Root of a cord-driven prosthetic finger, fixed to a knuckle plate; 1,200 a year. Datum: knuckle axis; x to the fingertip, y to the thumb, z out of the back; mm.

- Plate: front face x -12.6, z -8.5 to 6. T-slot 12.5 wide from x -16.2 to -14.2, mouth 9.6, open at the back; M2.5 screw from behind at z -4.
- Next finger 20 away.
- Link: tongue 8.3 wide, radius 4, on a 3 mm pin with a 4.5 x 0.8 head. It swings from 8° to 88°. A 4.6 wide ridge on its back stops it open; its palm-side shoulder reaches (-6.6, -6.6) when closed.
- Cord 0.9, from behind, up to 25° sideways: over a sheave 7.2 x 4.2 on a 1.5 x 8 pin at (-10.6, 2.6), under a roller 5.4 x 8.5 on a 2 x 12 pin at (-6.9, -3.3). A slack cord must not jam.
- Return spring's leg presses up at z 4.2.
- Cord 80 N; knock 1.8 N m, opening.

At 1,200 a year a mould pays, and glass-filled nylon takes the stop's pressure: 1,800 N mm / 5 mm = 360 N on 7 mm², about 50 MPa.

The body is a fork, 14 mm wide outside and 8.7 inside. Round recesses sink the pin's head and tail. The roof ends at x 2.4, square to the open link, and is the open stop; the underside is the closed one.

The T-foot has 0.2 mm of play per side and slides in from the back. An insert takes the screw.

The cord enters by a notch that flares backward and closes round the sheave to about 0.3 mm at its end, a third of the cord's thickness, so a slack cord stays in the groove. Behind the knuckle the fork's walls step inward to carry the sheave's pin.

Pockets open to the palm, with draft. Cross holes are drilled or reamed in a jig. The sheave pin's hole has a floor to stop on and a 1 mm way through for a punch.

CAD program (build123d, mm):

```python
"""Finger base."""

import math
from build123d import *

plate_thick = 6
plate_top = 6
plate_bottom = -8.5
slot_floor, slot_depth, slot_width, slot_mouth = 2.4, 2, 12.5, 9.6
foot_screw_z = -4
base_length = 22.2
finger_width, finger_top, cheek_radius, crown = 14, 6.2, 6, 3.4
link_bottom = -6.8
shoulder = 6.2
knuckle_rest = 8
knuckle_travel = 80
draft, fit, pocket_radius, lead_in, hole_lead = 1, 0.2, 0.5, 0.4, 0.3
foot_x = cheek_radius - base_length
knuckle_x = slot_floor - foot_x
fork_width, fork_ceiling, fork_back = 8.7, 4.2, -10.8
fork_step, fork_step_ceiling = -7.4, 0.2  # behind this step the walls close in on the sheave and carry its pin
fork_ledge, fork_ledge_ceiling = -8.6, -0.4  # clear of the roller, those walls reach further down under the pin
base_roof_end = 2.4
nose_width = 4.6  # the ridge's ends are the open stops: each lies flat on 7 mm2, and 30 N against a fingertip presses it with 50 MPa
cord_notch_end, cord_notch_mouth = -7.1, 6  # the notch's end stands 0.25 off the sheave's rims, and keeps the cord in the groove
base_bevel = [(0, 4.2, 5.6), (3, 6.6, 4.2), (0, 7, 2)]  # corners of the facet on each shoulder, from the plate's face
recess_d, recess_depth = 8, 0.9
pivot_d = 3
guide_d = 2
guide_press = 0.02
sheave_at = (-10.6, 2.6)
roller_at = (-6.9, -3.3)
short_guide_d = 1.5
short_guide_length = 8
short_guide_mouth_d, knock_out_d, drill_point = 1.7, 1, 118  # the knurl passes freely through the base's thin shoulder
sheave_d = 7.2
sheave_width = 4.2
sheave_play = 0.25
MIN, MID, MAX = Align.MIN, Align.CENTER, Align.MAX


def turned(point, angle):
    """A point x, z of a link that is bent toward the palm by angle, as the link before it sees it."""
    c, s = math.cos(math.radians(angle)), math.sin(math.radians(angle))
    return point[0] * c + point[1] * s, point[1] * c - point[0] * s


def lean(height):
    return abs(height) * math.tan(math.radians(draft))


def finger_section(x, width, bottom, back, radius):
    """Flat drafted sides, an oval back and rounded lower edges."""
    half, side = width / 2, finger_top - back
    with BuildSketch(Plane.YZ.offset(x)) as s:
        Polygon((half, 0), (half - lean(side), side), (lean(side) - half, side), (-half, 0), (lean(bottom) - half, bottom), (half - lean(bottom), bottom), align=None)
        fillet(s.vertices().group_by(Axis.Y)[0], radius)
        with BuildLine():
            top = Bezier((half - lean(side), side), (half - lean(side + 0.6 * back), side + 0.6 * back), (0.55 * half, finger_top), (0, finger_top))
            mirror(top, Plane.YZ)
            Line((lean(side) - half, side), (half - lean(side), side))
        make_face()
    return s.sketch


def drafted(outline, up, down):
    """A plan outline drawn up and down from the parting plane."""
    with BuildPart() as p:
        with BuildSketch() as plan:
            Polygon(*outline, align=None)
        extrude(plan.sketch, up, dir=(0, 0, 1), taper=draft)
        extrude(plan.sketch, down, dir=(0, 0, -1), taper=draft)
    return p.part


def both_sides(half):
    """A whole outline from its half on the thumb side."""
    return [(x, -y) for x, y in half] + half[::-1]


def pocket(x0, x1, width, ceiling, y=0, round_ceiling=True):
    """A drafted pocket that is open toward the palm; the sizes hold at its ceiling."""
    with BuildPart() as p:
        with BuildSketch(Plane.XY.offset(ceiling)), Locations((x0, y)):
            Rectangle(x1 - x0, width, align=(MIN, MID))
        extrude(amount=-ceiling - 11, taper=-0.6)
        fillet(p.edges().sort_by(Axis.Z)[4:None if round_ceiling else 8], pocket_radius)
    return p.part


def pivot_recesses():
    with BuildPart() as p:
        for side in (1, -1):
            with Locations(Plane((0, side * (finger_width / 2 - recess_depth), 0), z_dir=(0, side, 0))):
                Cylinder(recess_d / 2, 3, align=(MID, MID, MIN))
    return p.part


def stop_face(x, angle):
    """The plane through the end of a fork's roof, square to a link that lies at that angle to the fork."""
    nx, nz = turned((1, 0), angle)
    return Plane((x, 0, fork_ceiling), z_dir=(nx, 0, nz))


def pivot_bore():
    """Reamed through both cheeks, with a lead-in on the side that the pin comes from."""
    with BuildPart() as p:
        with Locations(Plane((0, finger_width / 2 - recess_depth, 0), z_dir=(0, 1, 0))):
            Cylinder(pivot_d / 2, finger_width, align=(MID, MID, MAX))
            Cone(pivot_d / 2, pivot_d / 2 + hole_lead, hole_lead, align=(MID, MID, MAX))
    return p.part


def cross_hole(spot, d):
    return Solid.make_cylinder(d / 2, 20, Plane((spot[0], -10, spot[1]), z_dir=(0, 1, 0)))


def short_guide_hole():
    """A free mouth, the pin's seat with a floor to stop on, and a way for a punch that drives the pin out.
    The pin enters on the little-finger side, so that its knurl grips away from the moulding's weld line."""
    mouth, bore, way_out, end = short_guide_mouth_d / 2, short_guide_d / 2, knock_out_d / 2, short_guide_length / 2
    slope = 1 / math.tan(math.radians(drill_point / 2))
    with BuildPart() as p:
        with BuildSketch(Plane.XY.offset(sheave_at[1])), Locations((sheave_at[0], 0)):
            Polygon((0, finger_width), (0, -finger_width), (mouth, -finger_width), (mouth, -end), (bore, (mouth - bore) * slope - end),
                    (bore, end), (way_out, end + (bore - way_out) * slope), (way_out, finger_width), align=None)
        revolve(axis=Axis((sheave_at[0], 0, sheave_at[1]), (0, 1, 0)))
    return p.part


def base_pockets():
    """The fork, and the notch in its roof whose end lies flat on the link's nose when the finger is open."""
    half, top = nose_width / 2, finger_top + 0.8
    with BuildPart() as notch:
        with BuildSketch(Plane.XY.offset(fork_ceiling - 0.5)):
            Polygon(*both_sides([(base_roof_end - 0.2, half + 0.2), (base_roof_end + 2, half + 0.5), (cheek_radius + 0.5, fork_width / 2 - 0.1)]), align=None)
        extrude(amount=top - fork_ceiling + 0.5)
        split(bisect_by=stop_face(base_roof_end, knuckle_rest))
    steps = [pocket(fork_ledge, fork_step + 2, fork_width, fork_step_ceiling), pocket(fork_back, fork_step + 1, fork_width - 0.05, fork_ledge_ceiling)]
    return [pocket(fork_step, 8, fork_width, fork_ceiling) + steps, notch.part]


def cord_notch():
    """The cord dives in here. The notch is a close box round the sheave, and opens out behind it."""
    half, floor = (sheave_width + sheave_play) / 2, sheave_at[1] - sheave_d / 2 - fit
    with BuildPart() as p:
        with BuildSketch(Plane.XY.offset(floor)):
            Polygon(*both_sides([(foot_x - 1, cord_notch_mouth / 2 + 0.3), (sheave_at[0] - sheave_d / 2, half), (cord_notch_end, half)]), align=None)
        extrude(amount=finger_top + 1 - floor, taper=-0.6)
    return p.part


def base_moulding():
    face = plate_thick - knuckle_x + fit
    foot_front, foot, neck = foot_x + slot_depth - fit, slot_width / 2 - fit, slot_mouth / 2 - fit
    stop = turned((shoulder + lean(link_bottom), link_bottom), knuckle_rest + knuckle_travel)
    with BuildPart() as t_foot:
        add(drafted(both_sides([(foot_x, foot), (foot_front, foot), (foot_front, neck), (face + 0.6, neck)]), plate_top - fit, -plate_bottom - fit))
        chamfer(t_foot.edges().group_by(Axis.Z)[0], lead_in)
    with BuildPart() as p:
        extrude(finger_section(face, finger_width, plate_bottom, crown, 1), 20)
        with BuildSketch(Plane.XZ):  # the underside stops the link when the finger is closed
            with BuildLine():
                Polyline((cheek_radius, 0), (cheek_radius - lean(3.5), 3.5), (cheek_radius - 1.2, 7), (face + lean(7), 7), (face, 0), (face + lean(9), -9), (stop[0] - 4, -9), (stop[0] - 1, stop[1]), stop, (0, -cheek_radius))
                RadiusArc((0, -cheek_radius), (cheek_radius, 0), -cheek_radius)
            make_face()
        extrude(amount=10, both=True, mode=Mode.INTERSECT)
        for side in (1, -1):
            a, b, c = (Vector(face + x, side * y, z) for x, y, z in base_bevel)
            split(bisect_by=Plane(a, z_dir=(b - a).cross(c - a) * side), keep=Keep.BOTTOM)
        add(t_foot.part)
        add([*base_pockets(), cord_notch()], mode=Mode.SUBTRACT)
        add(pivot_recesses(), mode=Mode.SUBTRACT)
    return p.part


with BuildPart() as p:
    add(base_moulding())
    add(pivot_bore(), mode=Mode.SUBTRACT)
    add([short_guide_hole(), cross_hole(roller_at, guide_d - guide_press)], mode=Mode.SUBTRACT)
    with Locations(Plane((foot_x, 0, foot_screw_z), z_dir=(1, 0, 0))):  # for an M2.5 insert
        Cylinder(3.5 / 2, fork_back - foot_x + 0.5, align=(MID, MID, MIN), mode=Mode.SUBTRACT)

result = p.part
```
